This is the fixed core of a drone's outrunner motor: it holds the stator outside and the shaft's bearings inside.

Datum: the mount's flat top, z up along the shaft.

- Mount: M5 screws from below at x = ±16, y = ±36. Cooling air rises through 14 mm holes at (0, ±35) and (±29, ±21).
- Stator: 100 mm bore, from z = 22 to 47. Its winding begins 109 mm across and hangs 4 mm lower.
- Bearings: 42 mm outside, 12 mm wide, at z = 8 and 46. The lower one takes 440 N of upward thrust. The upper one must slide, on a wave washer 2 mm high that pushes it up with 75 N, and must not creep round.
- Over the bearings, the turning bell's underside is at z = 60.
- Round the carrier's foot, two tabs of the pod's collar lie on the mount, 2 mm thick, outside a 92 mm circle. Their screw heads reach up to z = 4.2, and in to 99.9 mm across.
- Torque: 37 N m peak.
- Rain and dust. 1200 a year.

Nearly every working surface is round and shares one axis, so I turn the piece from 6061-T6, then drill its screw and air holes.

A 49 mm tube in the middle holds the bearings. The lower bearing enters from below and pushes up against a 3 mm ledge, so thrust goes straight into metal. Its 41.98 mm seat is a press fit, with retaining compound, because at about 60 °C the aluminium has outgrown the steel ring by those 0.02 mm. The upper seat is 42.01 mm and lets the ring slide; a groove takes an O-ring that stops creep. A second ledge carries the wave washer. Between the ledges the bore is relieved to 41 mm to save mass.

The stator stands on a shoulder 104 mm across, inside its winding, and is bonded on a 99.9 mm seat. At 37 N m the glue sees only about 0.1 MPa. The wall behind it is 2 mm thick. The 9 mm floor gives the M5 threads their length, and six 14 mm holes carry the air on to the windings.

The part in FreeCAD (millimetres):

```python
"""Stator carrier. The mount's flat top, the brief's z = 0, lies at z = 36 here."""

import FreeCAD as App
import Part
from FreeCAD import Vector

LEAD_IN = 0.5
GLUE_GAP = 0.1
MOUNT_TOP = 36
MOTOR_SCREWS = [(x, y) for x in (-16, 16) for y in (-36, 36)]
STATOR_BORE = 100
STATOR_Z = 58
STATOR_H = 25
BEARING_D = 42
BEARING_W = 12
BEARINGS_Z = (44, 82)
BEARING_SEAT = BEARING_D - 0.02
FLOATING_SEAT = BEARING_D + 0.01
WAVE_BORE = 35
WAVE_H = 2
CREEP_GROOVE = 44.4
CREEP_W = 2
CARRIER_FOOT, CARRIER_STEP, CARRIER_FLOOR, CARRIER_TUBE, CARRIER_WALL = 90, 42, 45, 49, 2
MOTOR_VENTS, MOTOR_VENT = [(0, -35), (0, 35), *((x, y) for x in (-29, 29) for y in (-21, 21))], 14  # through mount and carrier
Z = Vector(0, 0, 1)


def rod(x, y, d, start, end):
    return Part.makeCylinder(d / 2, end - start, Vector(x, y, start), Z)


def turn(profile):
    """Revolves a half section (radius, z) about z."""
    points = [Vector(r, 0, z) for r, z in profile]
    face = Part.Face(Part.makePolygon(points + points[:1]))
    return face.revolve(Vector(0, 0, 0), Z, 360)


CARRIER_TOP = BEARINGS_Z[1] + BEARING_W
CARRIER_SEAT, CARRIER_RIM = STATOR_BORE - GLUE_GAP, STATOR_Z + STATOR_H
CARRIER_SHOULDER, CARRIER_WAIST, CARRIER_RELIEF, CARRIER_LEDGE = STATOR_BORE + 4, WAVE_BORE, 41, 3
LOWER_STOP, UPPER_STOP, CREEP_Z = BEARINGS_Z[0] + BEARING_W, BEARINGS_Z[1] - WAVE_H, BEARINGS_Z[1] + BEARING_W / 2

lower, upper, waist, tube, seat_r = BEARING_SEAT / 2, FLOATING_SEAT / 2, CARRIER_WAIST / 2, CARRIER_TUBE / 2, CARRIER_SEAT / 2
carrier = turn([
    (lower + LEAD_IN, MOUNT_TOP), (CARRIER_FOOT / 2, MOUNT_TOP), (CARRIER_FOOT / 2, CARRIER_STEP), (seat_r, CARRIER_STEP),
    (seat_r, STATOR_Z - CARRIER_LEDGE), (CARRIER_SHOULDER / 2, STATOR_Z - CARRIER_LEDGE),
    (CARRIER_SHOULDER / 2, STATOR_Z), (seat_r, STATOR_Z), (seat_r, CARRIER_RIM - LEAD_IN), (seat_r - LEAD_IN, CARRIER_RIM),
    (seat_r - CARRIER_WALL, CARRIER_RIM), (seat_r - CARRIER_WALL, CARRIER_FLOOR),
    (tube, CARRIER_FLOOR), (tube, CARRIER_TOP), (upper + LEAD_IN, CARRIER_TOP), (upper, CARRIER_TOP - LEAD_IN),
    (upper, UPPER_STOP), (waist, UPPER_STOP), (waist, LOWER_STOP), (lower, LOWER_STOP), (lower, MOUNT_TOP + LEAD_IN),
])
carrier = carrier.cut(rod(0, 0, CARRIER_RELIEF, LOWER_STOP + CARRIER_LEDGE, UPPER_STOP - CARRIER_LEDGE))
carrier = carrier.cut(rod(0, 0, CREEP_GROOVE, CREEP_Z - CREEP_W / 2, CREEP_Z + CREEP_W / 2))
carrier = carrier.cut([rod(x, y, 5, MOUNT_TOP, CARRIER_FLOOR) for x, y in MOTOR_SCREWS])
carrier = carrier.cut([rod(x, y, MOTOR_VENT, MOUNT_TOP, CARRIER_FLOOR) for x, y in MOTOR_VENTS])

result = carrier.removeSplitter()
Part.show(result)
```
